An electronics box on a robot's deck needs a top that keeps dust and dropped tools off the servo drives and comes off with four screws.

The box wall is a sheet ring, 386 × 316 mm outside with 22 mm corner radii. Four tabs flush with its top edge carry M4 nuts at ±181 and ±115 mm from the middle. A 2 mm skirt strip, made separately, will be welded under the lid. It hangs outside the wall with 0.5 mm of play all round.

Cooling air enters and leaves through the walls. One of the boxes also carries a radio and a small adapter on top, 340 g together, stuck on with tape. The surface is painted white. Eight a year, for dry halls.

The lid is a flat sheet of DC01 steel, 2 mm thick, so that it welds to the 2 mm skirt without burning through and takes paint well. It weighs about 2 kg.

The outline follows from the skirt: 0.5 mm of play plus 2 mm of strip on every side gives 391 × 321 mm with 24.5 mm corner radii. Lid and skirt then end flush, and the weld can be ground smooth before painting.

Four 4.5 mm holes stand over the nuts. The sheet rests on the tabs and on the wall's edge, so the screws do not bend it.

There are no other openings. Air passes through the walls, and a closed top keeps out whatever falls on it and gives the radio and the adapter a flat place for their tape. It is laser-cut and deburred, which needs no tool at eight a year.

CAD program (CadQuery, mm):

```python
"""Box lid. z = 0 is the deck under the box; the lid's underside, on the wall's top edge, is at z = 193."""

import cadquery as cq

CLEARANCE = {3: 3.4, 4: 4.5, 5: 5.5, 6: 6.6, 8: 9, 10: 11}
BOX_W = 386
BOX_D = 316
BOX_H = 195
BOX_CORNER = 22
SHEET = 2
LID_PLAY = 0.5
TAB_PITCH = 230
TAB_SCREW = 12

GROW = LID_PLAY + SHEET

result = (
    cq.Workplane("XY", origin=(0, 0, BOX_H - SHEET))
    .rect(BOX_W + 2 * GROW, BOX_D + 2 * GROW)
    .extrude(SHEET)
    .edges("|Z")
    .fillet(BOX_CORNER + GROW)
    .faces(">Z")
    .workplane(origin=(0, 0, BOX_H))
    .rarray(BOX_W - 2 * TAB_SCREW, TAB_PITCH, 2, 2)
    .hole(CLEARANCE[4])
)
```
